The left side of a quadcopter's electronics bay needs a cover that survives crashes; 3,000 a year. Axes in mm: x left, y aft, both from the craft's centre, z up from the ground. The deck's underside is at z = 37; the floor is at z = 17 forward of y = -5 and at z = 8 aft of it. Posts 5 mm thick stand at (10, -97.5), (10, -12.5) and (12.5, 66.7), and the cover goes down over them before the deck closes. A 2.2 mm tapping screw comes up through the floor at (14, -111.2). Motor wires enter near y = -75 and -29, below z = 22.6. A USB-C plug, 12.35 x 6.5 mm, enters at y = -52.25, z = 30.8, beside boards reaching x = 19.8 there and 23.4 at the motor wires. Two 20 mm straps, 1.4 mm thick, pass under the deck near y = -51 and 24. Four 15 x 8 mm light boards must shine outward, and a transmitter near y = 28, which reaches x = 15.75 and z = 18 and has its fins on top, needs air.

Polycarbonate takes knocks without cracking, and 3,000 a year pays for a mould. The wall is 1.6 mm thick, measured sideways, and folded into flat facets, which stiffen it and carry it out around the circuit boards. Square to the steepest facets it is 1.4 mm thick.

Since the cover drops over the posts, three eyes with 5.3 mm holes hold it, and the closed deck keeps it down with 0.2 mm of play. One boss with a 1.7 mm pilot takes the tapping screw at the nose. These holes lie across the sideways draw, so they need slides or drilling. The eyes and the boss have 1 degree of draft along the draw.

The lower edge rises to z = 22.6 over the motor wires. The upper edge dips by at least 1.4 mm at two places, 36 and 44 mm long, and the gap to the deck there passes the straps. The USB window is 12.6 x 6.7 mm, just over the plug. Three slots air the transmitter. They rise to z = 24, 6 mm above its fins, because slots that ended at z = 17 would face only its flank, 0.15 mm behind the wall, and hardly any air would reach the fins. Each light board sits on two pegs 11 mm apart, behind 1.1 mm slits.

CAD program (CadQuery, mm):

```python
"""Panel left."""

import math
import cadquery as cq

BOTTOM_Z = 5
PLATE_T = 3
ARM_T = 6
BAY_H = 20
ARM_Z = BOTTOM_Z + PLATE_T
MIDDLE_Z = ARM_Z + ARM_T
BAY_Z = MIDDLE_Z + PLATE_T
TOP_Z = BAY_Z + BAY_H
FRONT_POST, REAR_POST, TAIL_POST = (10, -97.5), (10, -12.5), (12.5, 66.7)
STACK_Y = -52.25
PANEL_FOOT = (14, -111.2)
TAPPER_PILOT = 1.7
PRESS_NUT_FLANGE = 0.6
PANEL_T, PANEL_HEIGHTS, PANEL_TOP = 1.6, (7, 23, 30, 43), TOP_Z - 0.2
PANEL_ROWS = [(-115, 17.5, 17.5, 17.5, 17.5), (-92, 17.5, 17.5, 17.5, 17.5), (-88, 17.5, 17.5, 17, 16), (-70, 25, 25, 21.5, 15.5), (-62, 22, 22, 20.5, 18.5), (-42.5, 22, 22, 20.5, 18.5),
              (-34.5, 25, 25, 21.5, 15.5), (-17, 17, 17, 16.7, 16.7), (-5, 17, 17, 16.7, 16.7), (1, 18.4, 18.4, 18.4, 17), (16, 18.4, 18.4, 18.4, 17), (19, 17.5, 17.5, 17.5, 17.5),
              (38, 17.5, 17.5, 17.5, 17.5), (42, 18.7, 18.7, 18.7, 18.7), (84, 18.7, 18.7, 18.7, 18.7)]
PANEL_EDGE = [(-113.8, BAY_Z), (-93, BAY_Z), (-87, 22.6), (-64, 22.6), (-59.5, 14.5), (-45, 14.5), (-40.5, 22.6), (-17, 22.6), (-13, BAY_Z), (-5.5, BAY_Z), (-5.5, ARM_Z), (15.5, ARM_Z), (18, 10), (39, 10),
              (41, ARM_Z), (78, ARM_Z), (82, 12), (82, 21), (79, 25), (83, 30), (83, 41), (79.5, 42.5), (73.5, PANEL_TOP), (58, PANEL_TOP), (55, 34.5), (11, 34.5), (7, PANEL_TOP),
              (-30, PANEL_TOP), (-33, 35.4), (-69, 35.4), (-72, PANEL_TOP), (-113.8, PANEL_TOP)]  # the two dips let the battery straps under the deck
PANEL_RELIEFS = [(22, 1, [(-56, 15.5), (-48.5, 15.5), (-46.3, 19), (-46.3, 21), (-48, 22.6), (-56.5, 22.6), (-58.2, 21), (-58.2, 19)]),
                 (17.5, 0.5, [(-113, 27), (-103, 27), (-100.5, 30), (-100.5, 36), (-113, 36)]),
                 (17.5, 0.5, [(-107, 18), (-94, 18), (-93, 21), (-93, 28), (-97, 28), (-101, 24), (-107, 24)]),
                 (18.7, 0.5, [(43, 9), (61, 9), (61, 13), (56, 16), (47, 16), (43, 20)]),
                 (18.7, 0.5, [(64, 9), (77, 9), (80.5, 12.5), (80.5, 20), (77, 25), (81.5, 30.5), (81.5, 40), (79.5, 41), (70, 31), (70, 20), (64, 14)])]  # face, height, outline
PANEL_VENTS, PANEL_VENT_W = [(25.5, 11.7, 24), (31, 11.7, 24), (36.3, 11.7, 24)], 2.6  # they rise 6 above the transmitter's fins
LED_PLACES = [(-80.5, 31.5), (-24.5, 31.5), (4.5, 24), (55.5, 22)]
CLAW, BOLT = [((-3, 2.6), (-1, -1.2)), ((-0.6, 2.6), (2, -2.2)), ((2, -2.2), (5.4, -3.2))], [((-3.2, -2.4), (-1, 0.5)), ((-1, 0.5), (0.8, -0.6)), ((0.8, -0.6), (3.2, 2.4))]
LED_SLITS = [CLAW, [[(-y, z) for y, z in stroke] for stroke in CLAW], BOLT, BOLT]
SLIT_W = 1.1
LED_X = 14.3
LED_PEG_PITCH = 11
LED_PEG_D = 1.5
LUG_Z, LUG_H, LUG_R, POST_HOLE, PANEL_BOSS_R, PANEL_BOSS_H, DRAFT = 31.4, 3, 3.9, 5.3, 2.3, 5.5, 1
BOARD_T = 1.6
GROMMET_END = 2.8
GROMMET_H = BOARD_T + 2 * GROMMET_END
ESC_Z = BAY_Z + PRESS_NUT_FLANGE + GROMMET_END
FC_Z = ESC_Z + GROMMET_H
USB_WINDOW = (12.6, 6.7)
USB_Z = FC_Z + BOARD_T + 1.6


def side(x):
    """The plane of the side view at x."""
    return cq.Workplane("YZ", origin=(x, 0, 0))


def level(z):
    return cq.Workplane("XY", origin=(0, 0, z))


def panel_skin(outer, inner, rows=PANEL_ROWS, heights=PANEL_HEIGHTS):
    """The faceted layer between two depths below the panel's outer face."""
    rings = [[cq.Vector(x - outer, y, z) for x, z in zip(xs, heights)] + [cq.Vector(x - inner, y, z) for x, z in zip(xs, heights)][::-1] for y, *xs in rows]
    facets, count = [rings[0], rings[-1]], 2 * len(heights)
    for fore, aft in zip(rings, rings[1:]):
        for k in range(count):
            low, high = sorted((k, (k + 1) % count), key=lambda i: fore[i].z)
            a, b, c, d = fore[low], fore[high], aft[high], aft[low]
            if abs((b - a).cross(d - a).dot(c - a)) < 1e-6:
                facets.append([a, b, c, d])
            else:  # a twisted field is creased from its outermost low corner
                facets += [[a, b, c], [a, c, d]] if a.x > d.x else [[a, b, d], [b, c, d]]
    faces = [cq.Face.makeFromWires(cq.Wire.makePolygon(corners, close=True)) for corners in facets]
    return cq.Workplane(obj=cq.Solid.makeSolid(cq.Shell.makeShell(faces)).clean())


def panel_lug(post, radius, z, height):
    """An eye that reaches in from the wall, with draft along x."""
    x, y = post
    far, slope = 20, math.tan(math.radians(DRAFT))
    eye = level(z - 1).center(x, y).circle(radius).extrude(height + 2)
    arm = (
        level(z - 1)
        .polyline([(x, y - radius), (far, y - radius - slope * (far - x)), (far, y + radius + slope * (far - x)), (x, y + radius)])
        .close()
        .extrude(height + 2)
    )
    thin = slope * (far - x + radius)
    wedge = (
        cq.Workplane("XZ", origin=(0, y, 0))
        .polyline([(x - radius - 0.1, z + thin), (far, z), (far, z + height), (x - radius - 0.1, z + height - thin)])
        .close()
        .extrude(2 * radius, both=True)
    )
    return eye.union(arm).intersect(wedge)


# eyes for the standoffs, a screw boss and pegs for the light boards
inside = panel_lug(PANEL_FOOT, PANEL_BOSS_R, BAY_Z, PANEL_BOSS_H)
for post in (FRONT_POST, REAR_POST, TAIL_POST):
    inside = inside.union(panel_lug(post, LUG_R, LUG_Z, LUG_H))
peg = (
    cq.Workplane("XZ")
    .polyline([(0, -1.4), (LED_PEG_D / 2, -1.4), (LED_PEG_D / 2, 0), (1.4, 0), (1.6, 10), (0, 10)])
    .close()
    .revolve(360, (0, 0), (0, 1))
    .val()
)
pegs = [(y + way * LED_PEG_PITCH / 2, z) for y, z in LED_PLACES for way in (1, -1)]
inside = inside.union(side(LED_X).pushPoints(pegs).eachpoint(lambda loc: peg.moved(loc), True))
inside = inside.intersect(panel_skin(PANEL_T / 2, 20))

panel = panel_skin(0, PANEL_T).intersect(side(0).polyline(PANEL_EDGE).close().extrude(30))
for face, height, points in PANEL_RELIEFS:
    panel = panel.union(side(face - 0.2).polyline(points).close().extrude(height + 0.2))

panel = panel.cut(side(0).center(STACK_Y, USB_Z).rect(*USB_WINDOW).extrude(30).edges("|X").fillet(1.2))
for y, low, high in PANEL_VENTS:
    panel = panel.cut(side(0).center(y, (low + high) / 2).rect(PANEL_VENT_W, high - low).extrude(30).edges("|X").fillet(0.6))
for (y, z), slits in zip(LED_PLACES, LED_SLITS):
    sketch = cq.Sketch()
    for a, b in slits:
        sketch = sketch.push([(y + (a[0] + b[0]) / 2, z + (a[1] + b[1]) / 2)]).slot(
            math.dist(a, b), SLIT_W, math.degrees(math.atan2(b[1] - a[1], b[0] - a[0]))
        )
    panel = panel.cut(side(0).placeSketch(sketch.reset().clean()).extrude(30))

result = (
    panel.union(inside)
    .cut(level(LUG_Z - 1).pushPoints([FRONT_POST, REAR_POST, TAIL_POST]).circle(POST_HOLE / 2).extrude(LUG_H + 2))
    .cut(level(BAY_Z).center(*PANEL_FOOT).circle(TAPPER_PILOT / 2).extrude(PANEL_BOSS_H))
)
```
